This is the left upper arm of a reception figure, from shoulder to elbow, 150 a year. It doesn't move. It is painted and in full view.

Heights are from the floor; the rest is from the body's vertical axis.
- Torso: the arm sits on its side, where the half width is 207 at height 1,140 and 197 at 1,240. Two M5 screws come from inside, square to the surface, at heights 1,184 and 1,242, about 15 mm ahead of the axis. Round each, the torso's skin has an 11 mm hole, with a boss to screw against 1 mm under the surface.
- Torso's rear half: slides off backward for service, from the axis plane back. Nothing may hook behind its widest line.
- Elbow: joins at height 984, with an oval outline from 222 to 305 outward, and from 38 ahead to 28 behind. Its tapered spigot reaches 12 mm up, 3.7 mm inside that outline, and is bonded.

The forearm ends at the screen. Assume a visitor's 30 N press there, 170 mm below the shoulder screws.

The arm is a closed, curved hollow, wider inside than at its open end, so a core couldn't be drawn out of it. Rotational moulding in PA6 makes it in one piece without a joint to fill before paint, with a mould that 150 a year can carry.

The wall is 2.5 mm. Its inner face is loose in this process, which the 1.2 mm of extra room round the spigot takes up with adhesive. The elbow end is moulded closed and then faced open.

The shoulder face follows the torso with a 0.15 mm gap. Behind the axis plane I cut the arm back to 1.5 mm outside the torso's widest line, for the rear half to slide past. The rear half is formed ABS sheet, which needs those 1.5 mm for its scatter. A plain sliding gap of 0.3 mm would be 1.2 mm short, and the sheet could rub or jam on the arm.

No hand can reach inside, so the two screws enter blind rivet nuts in 7 mm holes. Their heads, 10 mm wide and 1 mm thick, lie in the torso's 11 mm holes. The press puts 30 × 170 / 58 + 30 / 2 = 103 N across the lower screw, or 103 / (7 × 2.5) = 6 MPa on the wall.

These nuts grip 3 mm at most, and a wall moulded this way scatters by about 20%. A wall of 3 mm could come out at 3.6 mm, where a nut doesn't set firmly. That is why I made it 2.5 mm. It runs from 2 to 3 mm, the press puts at most 103 / (7 × 2) = 7 MPa on it, and the adhesive fills 0.7 to 1.7 mm round the spigot.

The part in FreeCAD (millimetres):

```python
"""Left upper arm."""

import math

import FreeCAD as App
import Part
from FreeCAD import Vector

WALL = 2.5  # moulded, it runs from 2 to 3, the most that the rivet nuts grip
BOND, PLAY = 0.15, 1.5  # gaps to the torso: at the shoulder face, which isn't glued; and behind the axis plane, where the rear half slides past, with room for the scatter of its formed sheet
STATION = 20  # between the sections of the body
BODY = [(20, 299, 299, 299, 2), (90, 299, 299, 299, 2), (165, 297, 297, 297, 2), (245, 291, 287, 287, 2), (325, 279, 270, 270, 2),
        (425, 258, 245, 245, 2), (525, 233, 214, 214, 2), (605, 212, 188, 188, 2), (660, 196, 171, 168, 2), (700, 184, 165, 154, 2),
        (740, 175, 171, 147, 2.1), (775, 172, 181, 150, 2.2), (815, 178, 190, 157, 2.6), (860, 189, 188, 161, 3.1), (935, 201, 174, 167, 3.6),
        (1035, 208, 156, 174, 4.1), (1140, 207, 137, 176, 4.5), (1240, 197, 120, 169, 5), (1360, 175, 99, 154, 5)]
UPPER_ARM = [(984, 222, 305, -38, 28), (1060, 220, 290, -39, 42), (1140, 211, 273, -39, 56), (1200, 182, 258, -39, 64), (1236, 160, 239, -35, 60), (1260, 160, 210, -20, 46)]
ARM_FULL = 2.3
ARM_SCREWS = [(1184, -7), (1242, -7)]  # height and angle on the torso
RIVET_NUT_HOLE = 7


def sin(angle):
    return math.sin(math.radians(angle))


def cos(angle):
    return math.cos(math.radians(angle))


def between(rows, at):
    """The row at that place, on a fair curve through the given rows."""
    def slope(k, i):
        a, b, c = rows[max(k - 1, 0)], rows[k], rows[min(k + 1, len(rows) - 1)]
        if a is b or b is c:
            return (c[i] - a[i]) / (c[0] - a[0])
        before, after = b[0] - a[0], c[0] - b[0]
        return ((b[i] - a[i]) * after / before + (c[i] - b[i]) * before / after) / (before + after)

    k = max([0] + [k for k, row in enumerate(rows[:-1]) if row[0] <= at])
    step = rows[k + 1][0] - rows[k][0]
    t = (at - rows[k][0]) / step
    return [(1 + 2 * t) * (1 - t) ** 2 * rows[k][i] + t * t * (3 - 2 * t) * rows[k + 1][i]
            + step * t * (1 - t) * ((1 - t) * slope(k, i) - t * slope(k + 1, i)) for i in range(1, len(rows[0]))]


def steps(first, last, count):
    return [first + (last - first) * k / count for k in range(count + 1)]


def spline(points, first, last):
    """A cubic spline through the points, at the parameters 0, 1, 2 and so on, with the given derivatives at its ends."""
    n = len(points) - 1
    shares, slopes = [0], [first]
    for k in range(1, n):
        shares.append(1 / (4 - shares[-1]))
        slopes.append(((points[k + 1] - points[k - 1]) * 3 - slopes[-1]) * shares[-1])
    slopes.append(last)
    for k in range(n - 1, 0, -1):
        slopes[k] = slopes[k] - slopes[k + 1] * shares[k]

    after = [point + slope * (1 / 3) for point, slope in zip(points, slopes)]
    before = [point - slope * (1 / 3) for point, slope in zip(points, slopes)]
    poles = [points[0], after[0]] + [after[k] * 2 - before[k + 1] for k in range(1, n)] + [before[n], points[n]]
    curve = Part.BSplineCurve()
    curve.buildFromPolesMultsKnots(poles, [4] + [1] * (n - 1) + [4], [float(k) for k in range(n + 1)], False, 3)
    return curve.toShape()


def lofted(rings, depth=0, way=None, arcs=4):
    """A smooth solid through flat rings of points, each drawn as so many arcs; with depth, the surface that lies so far under it.
    way: the direction that the rings have where their arcs meet."""
    wires, n = [], len(rings[0])
    for k, ring in enumerate(rings):
        before, after = rings[max(k - 1, 0)], rings[min(k + 1, len(rings) - 1)]
        square = (ring[n // 3] - ring[0]).cross(ring[2 * n // 3] - ring[0]).normalize()
        points = []
        for j, point in enumerate(ring):
            inward, rise = square.cross((ring[(j + 1) % n] - ring[j - 1]).normalize()), after[j] - before[j]
            points.append(point + inward * (depth * min(math.hypot(1, rise.dot(inward) / rise.dot(square)), 2.5)))
        ways = [(points[(j + 1) % n] - points[j - 1]) * 0.5 for j in range(n)]
        if way:
            ways = [way * way.dot(w) for w in ways]
        each = n // arcs
        wires.append(Part.Wire([spline((points + points)[j:j + each + 1], ways[j], ways[(j + each) % n])
                                for j in range(0, n, each)]))
    return Part.makeLoft(wires, True, False, False, 8)


def body_point(z, angle):
    wide, front, back, full = between(BODY, z)
    across, along, reach = cos(angle), sin(angle), 1
    for _ in range(12 if along < 0 else 0):
        reach /= (abs(reach * across) ** full + (reach * along) ** 2) ** (1 / full)
    return Vector(wide * reach * across, (front if along < 0 else back) * reach * along, z)


def on_body(z, angle):
    """A point of the body and the direction square to the body there."""
    across, rise = body_point(z, angle + 1) - body_point(z, angle - 1), body_point(z + 1, angle) - body_point(z - 1, angle)
    return body_point(z, angle), across.cross(rise).normalize()


def body(low, high, depth=0):
    """Skirt and torso as one solid, from a little under low to a little over high."""
    heights = range((int(low) // STATION - 1) * STATION, (int(high) // STATION + 2) * STATION + 1, STATION)
    return lofted([[body_point(z, a) for a in steps(0, 360, 32)[:-1]] for z in heights], depth, Vector(0, 1, 0), 2)


def upper_arm_ring(z):
    """A section of the arm."""
    u0, u1, v0, v1 = between(UPPER_ARM, z)

    def point(angle):
        reach = (abs(cos(angle)) ** ARM_FULL + abs(sin(angle)) ** ARM_FULL) ** (-1 / ARM_FULL)
        return Vector((u0 + u1 + (u1 - u0) * reach * cos(angle)) / 2, (v0 + v1 + (v1 - v0) * reach * sin(angle)) / 2, z)
    return [point(a) for a in steps(180, 540, 16)[:-1]]


def upper_arm(depth=0, low=UPPER_ARM[0][0], high=UPPER_ARM[-1][0]):
    return lofted([upper_arm_ring(z) for z in steps(low, high, max(int(high - low) // 12, 2))], depth)


ARM_SEATS = [on_body(z, angle) for z, angle in ARM_SCREWS]


def armpit(by):
    """The room through which the torso's back slides off."""
    points = [Vector(between(BODY, z)[0] + by, -by, z) for z in steps(1100, 1280, 6)]
    side = Part.BSplineCurve()
    side.interpolate(points)
    rest = Part.makePolygon([points[-1], Vector(0, -by, 1280), Vector(0, -by, 1100), points[0]])
    return Part.Face(Part.Wire([side.toShape()] + rest.Edges)).extrude(Vector(0, 100, 0))


def upper_arm_body(depth=0, past=0):
    arm = upper_arm(depth, UPPER_ARM[0][0] - past, UPPER_ARM[-1][0] - depth)
    arm = arm.cut(armpit(PLAY + depth))
    return arm.cut(body(1100, 1280, -BOND - depth))


def make_left_upper_arm():
    arm = upper_arm_body().cut(upper_arm_body(WALL, 1))
    for seat, outward in ARM_SEATS:
        arm = arm.cut(Part.makeCylinder(RIVET_NUT_HOLE / 2, 4 * WALL, seat - outward * (2 * WALL), outward))
    return arm


result = make_left_upper_arm()
Part.show(result)
```
